Rear wall of a terminal box, fixed beside a post at the top of a floodlight mast. The whole box hangs from this wall. Positions are from its centre, seen from the lid.

- The box's folded sides and roof measure 300 mm wide and 330 mm high outside. Their upper corners are rounded to 7 mm; the lower ones are square.
- Two stub tubes, 60 mm outside and 54 mm inside, meet the rear face 60 mm to the left, 120 mm up and 115 mm down.
- A cable comes in through the upper stub, in a plastic bush. The bush's flange, 56 mm across, must rest on the stub's end.
- Round that flange a rubber ring, 68 mm outside, is pressed against the wall by a plate on two studs 90 mm apart.
- Rail supports and earth studs stand on the inner face.
- The complete box weighs about 13 kg. It needs IP54, outdoors.
- Yearly need: 60.

This wall has two jobs: to carry the box on two stubs, and to stay flat under a rubber seal. The seal is pulled down at only two points, so the wall must not bow between them. I take 5 mm plate in S235, which is about fifteen times as stiff as 2 mm sheet.

It is laser-cut to 300 x 330 mm. Only the upper corners are rounded, to 7 mm, to follow the folded roof; the lower ones stay square.

There is one opening, 57 mm across, over the upper stub. The bush's 56 mm flange drops through it and lands on the stub's end, which shows as a ledge 1.5 mm wide. The lower stub meets solid plate.

Studs and rail supports are welded to the inner face, so no screw hole pierces the sealed room. The wall is galvanised together with the rest of the box, with the threads covered.

The part in FreeCAD (millimetres):

```python
"""Box back."""

import FreeCAD as App
import Part
from FreeCAD import Vector

SPINE_BEHIND = 290
BOX_W = 300
BOX_H = 330
BOX_T = 2
BOX_R = 5
BOX_X = -350
BOX_S = 940
BOX_BACK_T = 5
BUSH_HOLE = 57
RISER_STUB_S = 1060
RISER_SPOT = (SPINE_BEHIND + BOX_X, RISER_STUB_S - BOX_S)

back = Part.makeBox(BOX_W, BOX_H, BOX_BACK_T, Vector(-BOX_W / 2, -BOX_H / 2, 0))
top_corners = [
    e for e in back.Edges
    if abs(e.Length - BOX_BACK_T) < 1e-6 and e.CenterOfMass.y > 0
]
back = back.makeFillet(BOX_R + BOX_T, top_corners)

hole = Part.makeCylinder(BUSH_HOLE / 2, BOX_BACK_T + 2, Vector(*RISER_SPOT, -1))
back = back.cut(hole)

result = back
Part.show(result)
```
